This link joins the shoulder and elbow of a welding robot, 700 mm apart. Weight counts, as the shoulder lifts it. We need 400 a year.

Datum: the shoulder axis, in the plane where both reducers' outputs end. Outputs:

- Shoulder: 150 mm across, twelve M10 on 116 mm.
- Elbow: 100 mm across, ten M8 on 76 mm.

Each has an 8 mm dowel and is greased through its centre. Their cases, 190 and 128 mm across, begin 6 mm behind the plane, and the neighbouring housings 22 mm behind.

A 42 mm steel stop post enters from that side, 170 mm from the shoulder and 11° forward. It needs 58 mm of grip, is held by an M6 screw from the front and takes 30 kN sideways. Elbow stops strike the flanks with 21 kN. Two conduit clamps, one M8 each, sit 46 mm in front of the plane, 242 and 548 mm up.

The shoulder drive peaks at 1,960 N m. Sideways swings also twist the link.

Bending, twist and low weight together call for a closed section, and 400 a year suits sand casting. The arm is A356 aluminium, heat treated to T6.

It is 90 mm deep, an open channel at the hubs so that the hub screws can be reached. Between the hubs the channel's floor rises and closes a cored box with 7 mm front and rear walls, which carries the twist. Three 50 mm windows support the core and let the sand out.

The side walls taper from about 10 mm at the web to 6.5 mm at the rim. Taking them alone, 138 mm apart, the drive's peak moment gives about 20 MPa. The stop brings more: 30 kN at 170 mm is 5,100 N m, which gives about 50 MPa. Sand-cast A356-T6 yields at about 165 MPa, so the walls hold.

Round the shoulder's bolt boss only the web carries sideways moment, so it is 16 mm thick there and 8 mm at the elbow. The stop's boss runs right through the box and out to the wall, which spreads its 30 kN.

The model, in FreeCAD:

```python
"""Lower arm. The origin is on the shoulder axis, 100 mm behind the datum plane, which is y = -100; x points forward, y to the rear and z to the elbow."""

import math
import FreeCAD as App
import Part
from FreeCAD import Vector


def near(y, x=0, z=0):
    return App.Placement(Vector(x, y, z), App.Rotation(Vector(1, 0, 0), 90))


def far(y, x=0, z=0):
    return App.Placement(Vector(x, y, z), App.Rotation(Vector(1, 0, 0), -90))


def shifted(plane, x, y, z=0):
    return plane * App.Placement(Vector(x, y, z), App.Rotation())


def polar(radius, degrees):
    return radius * math.cos(math.radians(degrees)), radius * math.sin(math.radians(degrees))


def ring(diameter, count, start=0):
    return [polar(diameter / 2, start + 360 * k / count) for k in range(count)]


def disc(diameter, x=0, y=0):
    return [(x, y, diameter / 2)]


def flipped(circles):
    """The same outline as seen from the other side."""
    return [(x, -y, r) for x, y, r in reversed(circles)]


def tangents(circles, grow=0):
    """An outline is a band laid anticlockwise round circles (x, y, r); r < 0 is a hollow corner. Gives each straight run: start, end, outward angle."""
    runs = []
    for (ax, ay, ar), (bx, by, br) in zip(circles, circles[1:] + circles[:1]):
        out = math.atan2(by - ay, bx - ax) - math.acos((ar - br) / math.hypot(bx - ax, by - ay))
        nx, ny = math.cos(out), math.sin(out)
        runs.append((Vector(ax + (ar + grow) * nx, ay + (ar + grow) * ny, 0), Vector(bx + (br + grow) * nx, by + (br + grow) * ny, 0), out))
    return runs


def swung(point, degrees, centre=(0, 0)):
    """A point (x, z) after a turn about y."""
    c, s = polar(1, degrees)
    return round(centre[0] + point[0] * c + point[1] * s, 1), round(centre[1] - point[0] * s + point[1] * c, 1)


ARM_L = 700
PITCH = {8: 1.25}
CLEAR = {6: 6.6, 8: 9, 10: 11}
WASHER = {8: (8.4, 16, 1.6), 10: (10.5, 20, 2)}  # ISO 7089: bore, outside, thickness
DRILL_POINT = 140
REAMED = 0.2  # left in a hole for the reamer
STOCK = 3  # on machined faces of castings
DRAFT = 1.5
CAST_EDGE = 1.5  # radius of the rims of castings that a hand meets
NOTCH_W = 5  # of the zero notches
FACE_SEAL = dict(cord=2, wide=2.6, deep=1.5)  # O-rings between two faces, squeezed by a quarter
CYCLO_SHOULDER = dict(out=150, out_pcd=116, out_n=12, out_screw=10, pin=8)
CYCLO_ELBOW = dict(out=100, out_pcd=76, out_n=10, out_screw=8, pin=8)
PIN_DEPTH = 9  # of the dowel that clocks a link, in the reducer's output
SHOULDER_STOP = dict(d=42, shank=58, sunk=4, boss=62, r=170, angle=11)  # it gives by 32 mm under 20 to 30 kN
STOP_FLOOR = 8


def output_ring(unit, turn=0):
    return ring(unit["out_pcd"], unit["out_n"], turn)


def output_pin(unit, turn=0):
    """Between two screws of the output."""
    return [polar(unit["out_pcd"] / 2, turn + 180 + 180 / unit["out_n"])]


ARM_SEAT_Y = -100
ARM_IN_Y = -82
ARM_OUT_Y = -172
ARM = [(0, 0, 113), (312, 250, -250), (200, 540, -150), (0, ARM_L, 95), (-687, 470, -602), (-687, 300, -602)]
ARM_WALL, ARM_WEB = 9, (-97, -105)
ARM_ROOT_Y = -113  # round the shoulder's boss, where it alone carries the arm's sideways moment, the web is thicker
ARM_HUBS = [(0, CYCLO_SHOULDER, 156, -128), (ARM_L, CYCLO_ELBOW, 108, -124)]  # z, reducer, diameter and y of the bolt boss
ARM_CLAMPS, ARM_CLAMP_Y = [(-14, 242), (-18, 548)], -146
ARM_BOX_Y, ARM_BOX_WALL, ARM_RAMPS = -142, 7, (88, 150, 576, 634)  # between the hubs the channel's floor rises and closes a box, which carries the torsion
ARM_WINDOWS, ARM_WINDOW_D = [(-14, 260), (-16, 380), (-14, 500)], 50  # for that box's core, on the inner side
ARM_POST = swung((0, SHOULDER_STOP["r"]), SHOULDER_STOP["angle"])
ARM_STOP_DEPTH = SHOULDER_STOP["sunk"] + SHOULDER_STOP["shank"]
ARM_STOP_Y = ARM_IN_Y - ARM_STOP_DEPTH - STOP_FLOOR


def outline(circles, grow=0):
    """The wire of a band round the circles."""
    if len(circles) == 1:
        (x, y, r), = circles
        return Part.Wire([Part.makeCircle(r + grow, Vector(x, y, 0))])
    runs, edges = tangents(circles, grow), []
    for (x, y, r), (_, start, before), (end, onward, after) in zip(circles, runs[-1:] + runs, runs):
        middle = before + ((after - before) % math.tau - math.tau * (r < 0)) / 2
        through = Vector(x + (r + grow) * math.cos(middle), y + (r + grow) * math.sin(middle), 0)
        edges += [Part.Arc(start, through, end).toShape(), Part.LineSegment(end, onward).toShape()]
    return Part.Wire(edges)


def block(plane, circles, length, draft=0, edge=0, grow=0):
    """An outline drawn out of the plane, with draft, its far edge rounded."""
    foot = outline(circles, grow)
    if draft:
        head = outline(circles, grow - length * math.tan(math.radians(draft))).translated(Vector(0, 0, length))
        made = Part.makeLoft([foot, head], True, True)
    else:
        made = Part.Face(foot).extrude(Vector(0, 0, length))
    if edge:
        made = made.makeFillet(edge, [e for e in made.Edges if e.CenterOfMass.z > length - 1e-3])
    return made.transformed(plane.toMatrix())


def merge(made, boss, y, d, radius):
    """Cuts a round boss of that diameter from the channel, with a fillet along the circle where it meets the floor at y."""
    made = made.cut(boss)
    edges = [e for e in made.Edges if isinstance(e.Curve, Part.Circle) and abs(e.Curve.Center.y - y) < 1e-3 and e.Curve.Radius < d / 2]
    return made.makeFillet(radius, edges)


def spun(points, plane):
    """A half section (r, z) turned about the plane's normal."""
    section = Part.makePolygon([Vector(r, 0, z) for r, z in points + points[:1]])
    return Part.Face(section).revolve(Vector(0, 0, 0), Vector(0, 0, 1), 360).transformed(plane.toMatrix())


def notch(plane, angle, inner, outer, depth=3):
    """A radial slot in a face. Each axis has one on either side of its joint, and stands at zero when a stepped gauge key enters both."""
    return block(shifted(plane, 0, 0, -depth), [(*polar(radius, angle), NOTCH_W / 2) for radius in (inner, outer)], depth + 1)


def bore(plane, d, depth, lead):
    """A round seat that goes in from the plane, with a lead-in."""
    r = d / 2
    return spun([(0, 0), (r + lead, 0), (r, -lead), (r, -depth), (0, -depth)], plane)


def groove(plane, d):
    """The groove in a face for an O-ring of that inside diameter."""
    inner, outer = ((d + FACE_SEAL["cord"] + side * FACE_SEAL["wide"]) / 2 for side in (-1, 1))
    return spun([(inner, 0), (inner, -FACE_SEAL["deep"]), (outer, -FACE_SEAL["deep"]), (outer, 0)], plane)


def holes(plane, points, d, depth, kind="clear", sunk=None):
    """Holes that go in from the plane. kind: clear, tapped (blind), or reamed blind. sunk: (diameter, height) of a counterbore or spot face over the plane."""
    r = d / 2
    mouth = [(0, sunk[1] + 1), (sunk[0] / 2, sunk[1] + 1), (sunk[0] / 2, 0)] if sunk else [(0, 0)]
    floor = [(0, -depth)]
    if kind != "clear":
        # A blind thread is drilled three pitches deeper than it is tapped, and a blind pin hole 1 deeper than it is reamed.
        core = r - (PITCH[d] if kind == "tapped" else REAMED) / 2
        deep = depth + (3 * PITCH[d] if kind == "tapped" else 1)
        floor = [(core, -depth), (core, -deep), (0, -deep - core / math.tan(math.radians(DRILL_POINT / 2)))]
    return [spun([*mouth, (r, 0), (r, -depth), *floor], shifted(plane, x, y)) for x, y in points]


def arm_box(wall):
    """The side view of the box, so far inside its faces, drawn right across the arm."""
    foot, rise, fall, end = ARM_RAMPS
    inner, web, floor = ARM_IN_Y - wall, ARM_WEB[1] + wall, ARM_BOX_Y + wall
    side = [(inner, foot + wall / 2), (inner, end - wall / 2), (web, end - wall / 2), (floor, fall - wall / 2), (floor, rise + wall / 2), (web, foot + wall / 2)]
    box = Part.Face(Part.makePolygon([Vector(-150, y, z) for y, z in side + side[:1]])).extrude(Vector(300, 0, 0))
    corners = [e for e in box.Edges if abs(e.CenterOfMass.y - floor) < 1e-3 and abs(e.Length - 300) < 1e-3]
    return box.makeFillet(30 - wall, corners)


def arm_channel():
    halves = []
    for floor, start in ((ARM_ROOT_Y, ARM_L / 2 - 500), (ARM_WEB[1], ARM_L / 2)):
        half = block(far(ARM_OUT_Y - 1), flipped(ARM), floor - ARM_OUT_Y + 1, DRAFT, 5, -ARM_WALL)
        halves.append(half.common(Part.makeBox(300, 100, 500, Vector(-150, -180, start))))
    channel = halves[0].fuse(halves[1]).removeSplitter()
    for (z, _, d, y), floor in zip(ARM_HUBS, (ARM_ROOT_Y, ARM_WEB[1])):
        channel = merge(channel, block(near(ARM_WEB[1] + 1, 0, z), disc(d), ARM_WEB[1] + 1 - y, 6, 3), floor, d, 6)
    channel = channel.cut(arm_box(0))
    clamps = [block(near(ARM_BOX_Y + 1, *at), disc(36), ARM_BOX_Y + 1 - ARM_CLAMP_Y + STOCK, 4) for at in ARM_CLAMPS]
    for clamp in clamps:
        channel = channel.cut(clamp)
    feet = [e for e in channel.Edges if isinstance(e.Curve, Part.Circle) and abs(e.Curve.Center.y - ARM_BOX_Y) < 1e-3 and e.Curve.Radius < 18]
    channel = channel.makeFillet(2, feet)
    return channel.cut(block(near(ARM_WEB[1] + 1, *ARM_POST), [(x, 0, SHOULDER_STOP["boss"] / 2 + 2) for x in (0, 40)], ARM_WEB[1] - ARM_STOP_Y + 3, 2, 4))  # the stop's boss runs out to the wall


def arm_skin():
    arm = block(near(ARM_SEAT_Y), ARM, ARM_SEAT_Y - ARM_OUT_Y, 2, 3)
    arm = arm.fuse(block(far(ARM_SEAT_Y), flipped(ARM), ARM_IN_Y - ARM_SEAT_Y, 2, 2)).removeSplitter()
    arm = arm.cut(arm_channel())
    rim = min(arm.Faces, key=lambda face: face.CenterOfMass.y)
    arm = arm.makeFillet(CAST_EDGE, min(rim.Wires, key=lambda wire: wire.BoundBox.DiagonalLength).Edges)
    for x, z, r in (ARM[0], ARM[3]):
        arm = arm.cut(block(near(ARM_IN_Y + 1, x, z), disc(2 * (r - ARM_WALL)), ARM_IN_Y + 1 - ARM_WEB[0], 3, 3))  # room for the reducers
    return arm


def arm_room():
    room = block(near(ARM_IN_Y - ARM_BOX_WALL), ARM, ARM_IN_Y - ARM_BOX_Y - 2 * ARM_BOX_WALL, DRAFT, 4, -ARM_WALL)
    room = room.common(arm_box(ARM_BOX_WALL - 1))
    for x, z, r in (ARM[0], ARM[3]):
        room = room.cut(block(near(ARM_IN_Y, x, z), disc(2 * (r - ARM_WALL + ARM_BOX_WALL)), ARM_IN_Y - ARM_BOX_Y))
    for at in ARM_CLAMPS:
        room = room.cut(block(far(ARM_BOX_Y, *at), disc(24), 22, 4, 3))
    room = room.cut(block(near(ARM_IN_Y, *ARM_POST), [(x, 0, SHOULDER_STOP["boss"] / 2) for x in (0, 40)], ARM_IN_Y - ARM_BOX_Y))  # the stop's boss goes right through the box
    return room.multiFuse([block(near(ARM_IN_Y, *at), disc(ARM_WINDOW_D), ARM_BOX_WALL + 1) for at in ARM_WINDOWS]).removeSplitter()


arm = arm_skin().cut(arm_room())

tools = [bore(far(ARM_WEB[0], 0, z), unit["out"], ARM_WEB[0] - ARM_SEAT_Y, 0.5) for z, unit, _, _ in ARM_HUBS]
tools += [notch(far(ARM_IN_Y, x, z), 0, r - ARM_WALL - 2, r + 2) for x, z, r in (ARM[0], ARM[3])]
tools.append(bore(far(ARM_IN_Y, *ARM_POST), SHOULDER_STOP["d"], ARM_STOP_DEPTH, 1))
arm = arm.cut(tools)

tools = []
for z, unit, _, y in ARM_HUBS:
    screw = unit["out_screw"]
    sunk = (WASHER[screw][1] + 2, screw + WASHER[screw][2])  # for head and hardened washer
    tools.append(groove(far(ARM_SEAT_Y, 0, z), 40))
    tools += holes(near(y + sunk[1], 0, z), output_ring(unit), CLEAR[screw], ARM_SEAT_Y - y - sunk[1], sunk=sunk)
    tools += holes(far(ARM_SEAT_Y, 0, z), [(px, -py) for px, py in output_pin(unit)], unit["pin"], PIN_DEPTH + 1, "reamed blind")
    tools += holes(near(y + 2, 0, z), [(0, 0)], 10, ARM_SEAT_Y - y - 2, sunk=(18, 2))  # for grease, tapped through
tools += holes(near(ARM_CLAMP_Y), ARM_CLAMPS, 8, 16, "tapped", (40, STOCK))
tools += holes(near(ARM_STOP_Y), [ARM_POST], CLEAR[6], STOP_FLOOR, sunk=(18, 2))
arm = arm.cut(tools)

result = arm
Part.show(result)
```
